- The visible sleeve of a desk pen's socket, with a soft plastic liner inside. Heights are from its lower end.
- Below: a cone 8.5 mm across meets it flush; a 6.95 mm peg enters 8 mm and is bonded.
- Liner: floor at 18.4, 7.2 mm across and bevelled out to 8.85 mm at 18.9. Outside it measures 8.85 to 9.15 mm from there up to 33.2, then 10.05 mm at 34.6 to 10.45 mm at 47.6. Its springy rim, 10.9 mm, ends at 50.3 and must catch there without leaving a ledge for a nib.
- Pen: up to 9.5 mm thick inside the mouth, which is at 63.
- A hand may push 10 N sideways at the mouth.
- Weight matters, as the swivel below has to hold it.
- The shop's press cannot draw tubes this deep.
- 10,000 a year.

With drawing ruled out, the tube is turned from free-cutting brass bar, drilled from the mouth and gilded.

The bore steps with the liner, each step one drill: 7 mm right through for the peg, 9.3 mm from 19 up, 10.3 mm from 33.5 and 10.5 mm from 38. The drill's cone at the first step carries the liner's floor. A recess 10.9 mm across, from 47.5 to 50.5, takes the rim. It is 0.2 mm a side deeper than the bore, so a rim thinner than that leaves no ledge for a nib.

Outside, one shallow arc swells from 8.5 mm to a parallel mouth of 11.9 mm. It follows the bores closely and saves weight: the wall is 0.75 mm at the bottom, 0.7 mm at the mouth and 0.4 mm at its thinnest, behind the recess. A 0.5 mm radius rounds the lip for the hand.

The part in OpenSCAD (millimetres):

```openscad
// Socket tube.

$fn = 96;

DRILL_POINT = 0.3;
BREAK = 0.15;
TUBE_L = 63;
TUBE_D = 8.5;
MOUTH_D = 11.9;
MOUTH_R = 0.5;
TUBE_BORES = [[7, 0], [9.3, 19], [10.3, 33.5], [10.5, 38]];  // drilled in steps, as the press can't draw five diameters deep
RECESS_D = 10.9;  // the liner's feathered rim snaps in here, out of the nib's way
RECESS_Z = 47.5;
RECESS_W = 3;

ARC_STEPS = 32;
eps = 0.01;

// The solid half section of the socket tube: one arc that swells to a parallel mouth with a round lip.
module tube_section() {
    rise = TUBE_L - BREAK;
    swell = (MOUTH_D - TUBE_D) / 2;
    side_r = (rise^2 + swell^2) / (2 * swell);
    centre_x = MOUTH_D / 2 - side_r;  // the arc's centre is level with the mouth

    foot = asin(rise / side_r);
    lip = asin(MOUTH_R / (side_r - MOUTH_R));
    lip_x = centre_x + (side_r - MOUTH_R) * cos(lip);

    polygon(concat(
        [[0, 0], [TUBE_D / 2 - BREAK, 0]],
        [for (i = [0 : ARC_STEPS])
            let (a = foot + (lip - foot) * i / ARC_STEPS)
            [centre_x + side_r * cos(a), TUBE_L - side_r * sin(a)]],
        [for (i = [1 : ARC_STEPS])
            let (a = -lip + (90 + lip) * i / ARC_STEPS)
            [lip_x + MOUTH_R * cos(a), TUBE_L - MOUTH_R + MOUTH_R * sin(a)]],
        [[0, TUBE_L]]
    ));
}

// A bore of diameter d with its drill point below z, open at the mouth.
module bore(d, z) {
    rotate_extrude()
        polygon([
            [0, z - DRILL_POINT * d],
            [d / 2, z],
            [d / 2, TUBE_L + eps],
            [0, TUBE_L + eps]
        ]);
}

module socket_tube() {
    mouth_bore_d = TUBE_BORES[len(TUBE_BORES) - 1][0];

    difference() {
        rotate_extrude() tube_section();

        for (b = TUBE_BORES) bore(b[0], b[1]);

        translate([0, 0, RECESS_Z])
            cylinder(d = RECESS_D, h = RECESS_W);

        // chamfer at the mouth of the bore
        translate([0, 0, TUBE_L - BREAK - eps])
            cylinder(
                r1 = mouth_bore_d / 2 - eps,
                r2 = mouth_bore_d / 2 + BREAK + eps,
                h = BREAK + 2 * eps
            );
    }
}

socket_tube();
```
